Foot plate for a demolition robot's folding leg, between the welded leg and a replaceable rubber pad.

Take the middle of the pad's top face as datum, x outward along the leg, z up, mm. The pad is 186 x 166 and 22 thick, and is held from below by four M8 screws at x ±58, y ±62, which reach 8 mm above the pad. The leg's two 5 mm sides are welded on top from x -65 to 57, their outer faces 44 to 40 from the middle; a cross plate closes the leg at x 57. The foot presses with up to 8 kN, and swings down in an arc, so it slides over rubble and edges as it lands. Owners change pads on site. Four per machine, 600 a year.

Pads get changed on site, so their screws should find threads in the shoe itself, with no nuts under the leg. An 8 mm plate gives an M8 one diameter of thread, which uses the whole reach of the screws.

On even ground, strength agrees. 8 kN over the pad is 0.26 MPa, and the plate overhangs the leg's sides by about 43 mm. That bends it with 0.26 x 43² / 2 = 240 N mm per mm, or 22 MPa. On rubble, all 8 kN can stand on one long edge of the pad. Over the 122 mm where the leg's side is welded on, that gives 8000 x 43 / (122 x 8² / 6) = 264 MPa. S355 yields at 355 MPa, so the plate holds that, with a third in hand. It doesn't hold a single stone under that edge. From there the load spreads at about 45° each way, to 86 mm at the leg's side, and gives 8000 x 43 / (86 x 8² / 6) = 375 MPa, so the plate as drawn can stay bent. It must be 10 mm thick, which brings this down to 240 MPa. The screws keep their 8 mm of thread, and the leg is cut 2 mm shorter to suit.

The foot lands sliding, so both ends turn up like a skid, 26 mm high over 28 mm, and keep the plate's own ends from digging in. They don't shield the pad, which hangs 22 mm below the plate: low edges meet its upright end first, and higher ones slide down the slope against it. The pad can catch and tear there, so it must be looked over and changed as a wearing part. The flat between the bends is 163 mm long, so the pad reaches 12 mm past it at each end, and the width matches the pad at 166 mm. The raised corners are rounded to 18 mm, and each end has two notches. Laser-cut S355 with two bends, no tooling.

CAD program (build123d, mm):

```python
"""Shoe."""

import math
from functools import cache
from build123d import *

X, Y, Z = Vector(1, 0, 0), Vector(0, 1, 0), Vector(0, 0, 1)
BOTH = (1, -1)
SHOE_T = 8
SHOE_SIZE = (210, 166)
PAD_BOLTS = [(sx * 58, sy * 62) for sx in BOTH for sy in BOTH]


def on(point, up=Z, x=None):
    """The place at a point whose z points along up."""
    up = Vector(up).normalized()
    x = Vector(x or (Y if abs(up.X) > 0.9 else X))
    return Plane(origin=Vector(point), x_dir=x - up * up.dot(x), z_dir=up).location


def eased(points, radii, closed=True):
    """A wire through points, each corner rounded by its radius."""
    points, ends, edges = [Vector(p) for p in points], [], []
    for k, (p, r) in enumerate(zip(points, radii)):
        a, b = (points[k - 1] - p).normalized(), (points[(k + 1) % len(points)] - p).normalized()
        back = r / math.tan(math.radians(a.get_angle(b)) / 2) if r else 0
        ends.append((p + a * back, p + b * back, -a))
    for k, (start, end, way) in enumerate(ends):
        if radii[k]:
            edges.append(Edge.make_tangent_arc(start, way, end))
        if (closed or k + 1 < len(ends)) and (ends[(k + 1) % len(ends)][0] - end).length > 1e-6:
            edges.append(Edge.make_line(end, ends[(k + 1) % len(ends)][0]))
    return Wire(edges)


def post(d, long, way, *starts, mode=Mode.ADD):
    """Feature: cylinders that run from each start along way."""
    add([Solid.make_cylinder(d / 2, long, Plane(on(p, way))) for p in starts], mode=mode)


def bore(d, deep, way, *mouths):
    post(d, deep, way, *mouths, mode=Mode.SUBTRACT)


def folded(thick, radius, inside, *facets):
    """Feature: a bent sheet. Facets are the flats of one skin, with corners (x, y, z) or (x, y, z, radius), each joined to an earlier one
    along a common edge, where it is bent. The metal lies on that side of the first facet where the point inside is."""
    corners = [[Vector(c[:3]) for c in facet] for facet in facets]
    faces = [Face(eased(points, [c[3] if len(c) > 3 else 0 for c in facet])) for points, facet in zip(corners, facets)]
    normal = faces[0].normal_at()
    inward, bends = [normal if normal.dot(Vector(inside) - corners[0][0]) > 0 else -normal], []
    flats = list(faces)
    for k in range(1, len(faces)):
        parent, (a, b) = next((j, common) for j in range(k) if len(common := [p for p in corners[k] if any((p - q).length < 1e-4 for q in corners[j])]) == 2)
        along, middle = (b - a).normalized(), (a + b) / 2
        ways = [w if faces[j].is_inside(middle + (w := faces[j].normal_at().cross(along)) * 0.5) else -w for j in (parent, k)]
        angle = 180 - ways[0].get_angle(ways[1])
        axis = ways[1].cross(ways[0]).normalized()
        inward.append(inward[parent].rotate(Axis((0, 0, 0), axis), angle))
        reach = radius + thick if inward[parent].dot(ways[1]) > 0 else -radius
        back, spans = abs(reach) * math.tan(math.radians(angle / 2)), []
        for j, way in zip((parent, k), ways):
            p, q = a - along * 3 * back, b + along * 3 * back
            flats[j] = flats[j].cut(Face(Wire.make_polygon([p - way, q - way, q + way * back, p + way * back]))).faces().sort_by(SortBy.AREA)[-1]
            ends = [(Vector(v) - a).dot(along) for v in flats[j].vertices() if abs((Vector(v) - a).dot(way) - back) < 1e-4]
            spans.append((min(ends), max(ends)))
        p, q = (a + ways[0] * back + along * s for s in (max(s[0] for s in spans), min(s[1] for s in spans)))
        edge = Face(Wire.make_polygon([p, q, q + inward[parent] * thick, p + inward[parent] * thick]))
        bends.append(Solid.revolve(edge, angle, Axis(p + inward[parent] * reach, axis)))
    for solid in [Solid.extrude(flat, way * thick) for flat, way in zip(flats, inward)] + bends:
        add(solid)


@cache
def make_shoe():
    """A skid with both ends turned up and notched."""
    x, y, out, up = SHOE_SIZE[0] / 2 - 15, SHOE_SIZE[1] / 2, 28, 26
    with BuildPart() as shoe:
        folded(SHOE_T, 14, Z, [(-x, -y, 0), (x, -y, 0), (x, y, 0), (-x, y, 0)],
               *[[(s * x, -y, 0), (s * x, y, 0), (s * (x + out), y, up, 18), (s * (x + out), -y, up, 18)] for s in BOTH])
        with BuildSketch(*[Plane(origin=(s * (x + out), 0, up), x_dir=(s * out, 0, up), z_dir=(-s * up, 0, out)) for s in BOTH]), GridLocations(0, 76, 1, 2):
            SlotOverall(30, 14)
        extrude(amount=SHOE_T, mode=Mode.SUBTRACT)
        bore(8, SHOE_T, Z, *PAD_BOLTS)
    return shoe.part


result = make_shoe()
```
